The moving housing of a robot wrist. Origin: where the bend axis (y) crosses the tool axis (x).

- Tool reducer: seat at x = 128 facing outward, pilot 86, eight M5 on a 97 circle; 130 N m, 180 peak.
- It swings on a bearing 68 outside, y = 57 to 69, with a 68 mm oil seal at y = 48.5 to 56.5.
- Two gears, 81 across, y = 74 to 86, on axes at x = 0 and 78, in an oil bath under a lid at y = 90.
- The second gear's shaft has a sealed bearing 35 × 11 from y = 38; its 31 mm bevel goes in through that seat, and drives one as large on the tool reducer's input, at x = 88 to 103. The two bevels run in oil of their own.
- A side plate drives the body: inner face at y = −89, ending at x = 128, 280 N m, 459 peak.
- The fixed arm inside fills radius 50 about y as far as y = 46, and radius 70 from y = −39 to −71. Beyond y = 46 only its spigot goes on, up to 51 mm across as far as the 68 mm bearing, with a 50 mm sleeve under the seal, and 45 mm inside the bearing.
- Light, since it hangs at the arm's end. Washed-down hall. Twenty a year.

A gear case, a reducer cone and a driving lug have to become one light, oil-tight piece. Milled from solid it would start as a 180 × 179 × 112 mm block, nearly 10 kg of aluminium, so I sand-cast it in A356 and machine only seats, joint faces and holes.

The case is a slot-shaped pocket of 43 mm radius, 2.5 mm clear of the teeth, inside walls of 7 to 9 mm. One straight bore takes both the 68 mm bearing and its seal. The 35 mm seat is bored tight, to 34.99, because aluminium grows away from a steel ring when warm. Its shoulder opens to 31.6 mm for the bevel.

Behind the reducer the body narrows to a cone that ends at x = 54, 4 mm from the fixed arm. The lug begins at x = 82, 12 mm clear of the 70 mm radius. It has four M8 threads 17 mm deep, about two diameters, because the alloy is soft, and two dowel holes. Ports above and below fill and drain the bevels' oil only. The sealed bearing cuts off the gears' bath, which is filled and drained through ports in the lid.

The part in build123d (millimetres):

```python
"""Wrist body."""

import math
from collections import namedtuple
from functools import cache
from build123d import *

ADD, CUT = Mode.ADD, Mode.SUBTRACT
X, Y, Z = Vector(1, 0, 0), Vector(0, 1, 0), Vector(0, 0, 1)
CENTRE = ((0, 0),)


def ring(pcd, count, start=0.0):
    """Places on a bolt circle."""
    turns = [math.radians(start + 360 * k / count) for k in range(count)]
    return [(pcd / 2 * math.cos(a), pcd / 2 * math.sin(a)) for a in turns]


def corners(width, height, x=0, y=0):
    """Places at the corners of a rectangle."""
    return [(x + i * width / 2, y + j * height / 2) for i in (-1, 1) for j in (-1, 1)]


PITCH = {3: 0.5, 4: 0.7, 5: 0.8, 6: 1, 8: 1.25, 10: 1.5, 12: 1.75, 14: 2, 16: 2, 20: 2.5}
LEAD_IN = 0.5
DOWEL = 6
SHOULDER_OUT, SHOULDER_UP, LOWER_ARM, ELBOW_UP, FOREARM, WRIST = 150, 640, 870, 100, 950, 175
Reducer = namedtuple("Reducer", "outside pilot spigot flange top output face recess case_bolts output_bolts input bore reach ratio kg kind")
REDUCERS = {  # bolts: circle, count, thread; catalogue units with their own output bearing and seal
    "base": Reducer(345, 280, 40, 30, 50, 230, 62, 5, (314, 12, 12), (180, 8, 16), 90, 74, 96, 35, 55, "hollow cycloidal reducer, size 200C, angular-contact bearings"),
    "shoulder": Reducer(325, 270, 55, 30, 55, 230, 70, 5, (298, 12, 12), (180, 8, 16), 55, 35, 95, 141, 44, "cycloidal reducer, size 320E, angular-contact bearings"),
    "elbow": Reducer(221, 180, 35, 20, 33, 150, 45, 5, (202, 12, 8), (116, 8, 12), 40, 22, 56, 145, 14, "cycloidal reducer, size 125N, angular-contact bearings"),
    # 50 kg at the tool point and the forearm tilt axis 4 with 750 N m, and with 1730 N m in its hardest start
    "roll": Reducer(185, 150, 55, 15, 25, 120, 33, 4, (166, 8, 6), (96, 6, 8), 54, 42, 35, 59, 11, "hollow cycloidal reducer, size C25, tapered-roller bearings for 1850 N m"),
    "bend": Reducer(138, 112, 12, 15, 28, 90, 36, 3, (126, 8, 5), (68, 6, 8), 25, 0, 37, 120, 3.4, "high-torque strain wave reducer, size 32, 281 N m mean, 459 peak, crossed-roller bearing"),
    "flange": Reducer(108, 86, 12, 15, 24, 68, 30, 3, (97, 8, 5), (48, 6, 6), 12, 0, 40, 100, 1.6, "high-torque strain wave reducer, size 25, 140 N m mean, 204 peak, crossed-roller bearing")}
PILOT_LONG = 12
Gear = namedtuple("Gear", "module teeth width")
BASE_WHEEL, BASE_PINION, WRIST_GEAR = Gear(2, 88, 20), Gear(2, 22, 22), Gear(1.5, 52, 12)
BASE_MESH, WRIST_MESH = (a.module * (a.teeth + b.teeth) / 2 for a, b in ((BASE_WHEEL, BASE_PINION), (WRIST_GEAR, WRIST_GEAR)))
BEARINGS = {"6818": (90, 115, 13), "6909": (45, 68, 12), "6808": (40, 52, 7), "6905": (25, 42, 9), "6005": (25, 47, 12), "6202": (15, 35, 11), "6201": (12, 32, 10), "6801": (12, 21, 5), "6701": (12, 18, 4)}
SEAT = {size: (outer - 0.01, wide) for size, (_, outer, wide) in BEARINGS.items()}  # M7
LOCATING = {"6005": 46.98, "6202": 34.99}  # N7; shoulders and a circlip locate these rings when the aluminium is warm
SEATS = {  # where each reducer's case lies on the link that houses it; z points to the output
    "base": Plane((0, 0, 287), X, -Z), "shoulder": Plane((SHOULDER_OUT, 85, SHOULDER_UP), X, Y), "elbow": Plane((0, 165, LOWER_ARM), X, -Y),
    "roll": Plane((200, 0, ELBOW_UP), Y, X), "bend": Plane((0, -56, 0), X, -Y), "flange": Plane((128, 0, 0), Y, X)}
ORIGINS = {"base": (0, 0, 0), "shoulder": (SHOULDER_OUT, 0, SHOULDER_UP), "elbow": (0, 0, LOWER_ARM), "roll": (FOREARM, 0, ELBOW_UP), "bend": (0, 0, 0), "flange": (WRIST, 0, 0)}
HUBS = {axis: Plane(seat.origin - Vector(ORIGINS[axis]), seat.x_dir, seat.z_dir).offset(REDUCERS[axis].face) for axis, seat in SEATS.items()}  # the output's face on the other link
NOSE_SIDE = 46
CASE_Y, CASE_R, CASE_FLOOR, CASE_POCKET, LID_THICK = (48, 90), 52, 70, 43, 14  # the wrist's gear case
CASE_FACE = Plane((0, CASE_Y[1], 0), X, Y)
LID_SCREWS = [(-33.5, 33.5), (-33.5, -33.5), (WRIST_MESH + 12, 46), (WRIST_MESH + 12, -46)]
LID_DOWEL, LID_DOWELS = 4, [(WRIST_MESH / 2, side * (CASE_R + CASE_POCKET) / 2) for side in (1, -1)]
INNER_BEARING_Y, BEVEL_WAY = 38, 31.6  # each wrist gear's inner bearing stands on a shoulder, whose bore lets the bevel pass
CHEEK_SCREWS = corners(22, 40, x=103)
CHEEK_DOWELS = [(92, 0), (116, 0)]
LUG_FACE = HUBS["bend"].offset(-REDUCERS["bend"].recess)
PORTS = {  # to fill and drain each gear case: faces, thread, its depth, depth of the passage
    "Wrist nose": ([Plane(Z * side * 51, X, Z * side) for side in (1, -1)], 6, 13, 22),
    "Wrist body": ([Plane((95, 0, side * 56), X, Z * side) for side in (1, -1)], 6, 13, 41),
    "Wrist lid": ([Plane((WRIST_MESH / 2, side * 34, LID_THICK), X, Z) for side in (1, -1)], 6, LID_THICK + 2, LID_THICK + 5)}
ZERO_D, ZERO_DEEP, ZERO_SLANT = 4, 10, X.rotate(Axis.Y, 30)
ZERO_HOLES = {  # mouth and outward way; at an axis's zero, the two pins of the mastering gauge enter the holes on either side of its joint
    "Base": [((0, 177, 212), Y)],
    "Turret": [((0, 180, 300), Y), ((SHOULDER_OUT + 169, 72, SHOULDER_UP), X)],
    "Lower arm": [((145, 162, 0), X), (Vector(0, 177, LOWER_ARM) + ZERO_SLANT * 117, ZERO_SLANT)],
    "Elbow housing": [(Y * 112 + ZERO_SLANT * 111, ZERO_SLANT), ((191, 0, ELBOW_UP + 101), Z)],
    "Roll flange": [((0, 96, 4), Y)],
    "Wrist nose": [((0, -48, -72), -Z)],
    "Wrist cheek": [((0, -56, 7), -Y)],
    "Wrist body": [((120, 0, -58), -Z)],
    "Tool flange": [((0, -64, 8), -Y)]}


def outline(plane, points):
    """A closed sketch through points; a third number rounds that corner."""
    with BuildSketch(plane) as sketch:
        with BuildLine():
            Polyline(*[p[:2] for p in points], close=True)
        make_face()
        for x, y, radius in (p for p in points if len(p) == 3):
            fillet(sketch.vertices().sort_by_distance((x, y, 0))[0], radius)
    return sketch.sketch


def prism(plane, points, z0, z1, mode=ADD):
    extrude(outline(plane.offset(z0), points), z1 - z0, dir=plane.z_dir, mode=mode)


def disc(plane, d, z0, z1, mode=ADD, spots=CENTRE):
    with BuildSketch(plane.offset(z0)) as sketch:
        with Locations(*spots):
            Circle(d / 2)
    extrude(sketch.sketch, z1 - z0, dir=plane.z_dir, mode=mode)


def slab(plane, width, height, z0, z1, radius=0, mode=ADD, spots=CENTRE, taper=0):
    with BuildSketch(plane.offset(z0)) as sketch:
        with Locations(*spots):
            RectangleRounded(width, height, radius) if radius else Rectangle(width, height)
    extrude(sketch.sketch, z1 - z0, dir=plane.z_dir, taper=taper, mode=mode)


def turned(plane, profile, mode=ADD):
    """Revolves (diameter, z) or (diameter, z, corner radius) about the plane's normal."""
    half = outline(Plane(plane.origin, plane.x_dir, -plane.y_dir), [(p[0] / 2, *p[1:]) for p in profile])
    revolve(half, Axis(plane.origin, plane.z_dir), mode=mode)


def holes(plane, spots, d, depth):
    """Holes into the face whose outward normal is the plane's."""
    disc(plane, d, -depth, 0, CUT, spots)


def tapped(plane, spots, thread, depth):
    """Blind threads, drilled three pitches deeper."""
    holes(plane, spots, thread, depth)
    holes(plane, spots, round(thread - PITCH[thread], 1), depth + 3 * PITCH[thread])


def bore(plane, d, depth):
    """A seat with its lead-in."""
    turned(plane, [(0, 0), (d + 2 * LEAD_IN, 0), (d, -LEAD_IN), (d, -depth), (0, -depth)], CUT)


def zero_holes(piece):
    for mouth, way in ZERO_HOLES[piece]:
        holes(Plane(mouth, z_dir=way), CENTRE, ZERO_D, ZERO_DEEP)


def ports(piece):
    faces, thread, tapped_deep, deep = PORTS[piece]
    for face in faces:
        holes(face, CENTRE, thread, tapped_deep)
        holes(face, CENTRE, thread - PITCH[thread], deep)


def case_spots(axis):
    pcd, count, _ = REDUCERS[axis].case_bolts
    return ring(pcd, count, 180 / count)


def reducer_seat(axis, depth=PILOT_LONG + 1):
    """Pilot bore and bolt circle for a reducer's case."""
    unit = REDUCERS[axis]
    bore(SEATS[axis], unit.pilot, depth)
    tapped(SEATS[axis], case_spots(axis), unit.case_bolts[2], 2 * unit.case_bolts[2] + 1)


@cache
def wrist_skin():
    """A cone round the flange's drive, a gear case on one side and a lug for the cheek on the other."""
    front = SEATS["flange"]
    with BuildPart() as skin:
        with BuildSketch(CASE_FACE) as case:
            with Locations((WRIST_MESH / 2, 0)):
                SlotCenterToCenter(WRIST_MESH, 2 * CASE_R)
        extrude(case.sketch, CASE_Y[0] - 1 - CASE_Y[1])
        prism(Plane.YZ, [(CASE_Y[0] - 0.5, 0), (CASE_Y[0] + 1, 60), (40, 60), (40, -60), (CASE_Y[0] + 1, -60)], -60, 140, CUT)  # draft on the case's inner face
        turned(front, [(0, 0), (112, 0), (110, -41, 10), (20, -73, 6), (0, -74)])
        disc(CASE_FACE, 46, -78, -20, spots=[(WRIST_MESH, 0)])
        prism(LUG_FACE, [(82, 0), (84, -38, 10), (128, -38), (128, 38), (84, 38, 10)], -60, 0)
        slab(front, 200, 200, 0, 10, mode=CUT)
    return skin.part


floor = Plane((0, CASE_FLOOR, 0), X, Y)
with BuildPart() as wrist:
    add(wrist_skin())
    with BuildSketch(CASE_FACE):
        with Locations((WRIST_MESH / 2, 0)):
            SlotCenterToCenter(WRIST_MESH, 2 * CASE_POCKET)
    extrude(amount=CASE_FLOOR - CASE_Y[1], mode=CUT)
    bore(floor, SEAT["6909"][0], CASE_FLOOR - NOSE_SIDE)
    bore(Plane((WRIST_MESH, CASE_FLOOR, 0), X, Y), LOCATING["6202"], CASE_FLOOR - INNER_BEARING_Y)
    holes(Plane((WRIST_MESH, INNER_BEARING_Y, 0), X, Y), CENTRE, BEVEL_WAY, 32)
    tapped(CASE_FACE, LID_SCREWS, 4, 12)
    reducer_seat("flange")
    holes(SEATS["flange"], CENTRE, 36, 50)
    tapped(LUG_FACE, CHEEK_SCREWS, 8, 17)
    holes(CASE_FACE, LID_DOWELS, LID_DOWEL - 0.01, 10)
    holes(LUG_FACE, CHEEK_DOWELS, DOWEL - 0.01, 10)
    ports("Wrist body")
    zero_holes("Wrist body")

result = wrist.part
```
